A removable cross bar closes the front of an underwater vehicle's cage. At each end it meets a short fixed piece on the side rail, which is the part wanted here.

Distances run inboard from the rail's centre line:

- The rail is 32 mm stainless tube. Where the part is welded on, it follows a bend of 130 mm radius, square to the part.
- A clamped coupling grips 25 mm square outsides from 21 to 151 mm. Its two halves leave a 1 mm gap along the middle of the two sides that the pin does not cross.
- A 6 mm pin crosses part and coupling at 51 mm.
- The cross bar, also 25 mm square, begins at 86.5 mm.
- Load in a snatched lift: 365 N downward, with 42 N m of bending at the rail. The square's faces stand turned by 24° to the vertical.
- The part works in sea water to 457 m and must not trap air.

We need 50 a year.

The coupling settles the outside at 25 mm square, and the weld to a stainless rail settles the material. Sawn 316 box tube with a 1.2 mm wall gives both without machining the faces.

The stub ends 85.5 mm from the rail's centre, which leaves 1 mm to the cross bar. This end stays open, so the sea comes in through the coupling's gaps instead of crushing the tube. But the higher gap lies about 9 mm below the tube's top inside corner, and alone would leave about 8 ml of air in the stub. A 3 mm hole parallel to the pin's therefore lets the air out. It lies 8 mm off the tube's middle toward the centre of the rail's bend, where the top corner is, and less than 0.1 ml stays above it. At 19 mm from the rail's centre line it keeps 2.9 mm from the rail, for the weld, and 0.5 mm from the coupling. It goes through both walls, because the same stub is turned over for the other end of the bar.

At the rail the tube's corner sees 42,000 × (cos 24° + sin 24°) / 865 = 64 MPa. At this hole the wall sees 42,000 × (12.5 × cos 24° + 8 × sin 24°) / 10,812 = 57 MPa, and the hole's edge about three times that, 171 MPa; 316 yields at 205 MPa.

The other end is coped to sit on the rail. Because the rail bends, it bows by about 0.6 mm across the stub's 25 mm. The cope is therefore cut at 32.3 mm and shifted by 0.3 mm. A 6.1 mm hole through both walls takes the coupling's pin.

CAD program (CadQuery, mm):

```python
"""Bar stub."""

import cadquery as cq

WIDTH = 840
RAIL_D = 32
LOOP_X = (WIDTH - RAIL_D) / 2
BAR = 25
BAR_WALL = 1.2
COUPLING_X = 318
JOINT_GAP = 1
STUB_COPE = 0.3
COUPLING_PIN_X = 35
STUB_HOLES = (COUPLING_X + COUPLING_PIN_X - LOOP_X, 0)
STUB_HOLES_D = 6.1
STUB_VENT = (-19, 8)  # lets the air out by the top corner, between weld and coupling
STUB_VENT_D = 3

COPE_TIP = 11  # a coped tube ends this far from the rail's centre line

start = COUPLING_X + JOINT_GAP / 2 - LOOP_X
stub = (
    cq.Workplane("YZ", origin=(start, 0, 0))
    .rect(BAR, BAR)
    .rect(BAR - 2 * BAR_WALL, BAR - 2 * BAR_WALL)
    .extrude(-COPE_TIP - start)
)

# the rail curves through this cope
cope = cq.Workplane("XY").center(0, STUB_COPE).circle((RAIL_D + STUB_COPE) / 2).extrude(BAR, both=True)
pin_hole = cq.Workplane("XY").center(*STUB_HOLES).circle(STUB_HOLES_D / 2).extrude(BAR, both=True)
vent = cq.Workplane("XY").center(*STUB_VENT).circle(STUB_VENT_D / 2).extrude(BAR, both=True)

result = stub.cut(cope).cut(pin_hole).cut(vent)
```
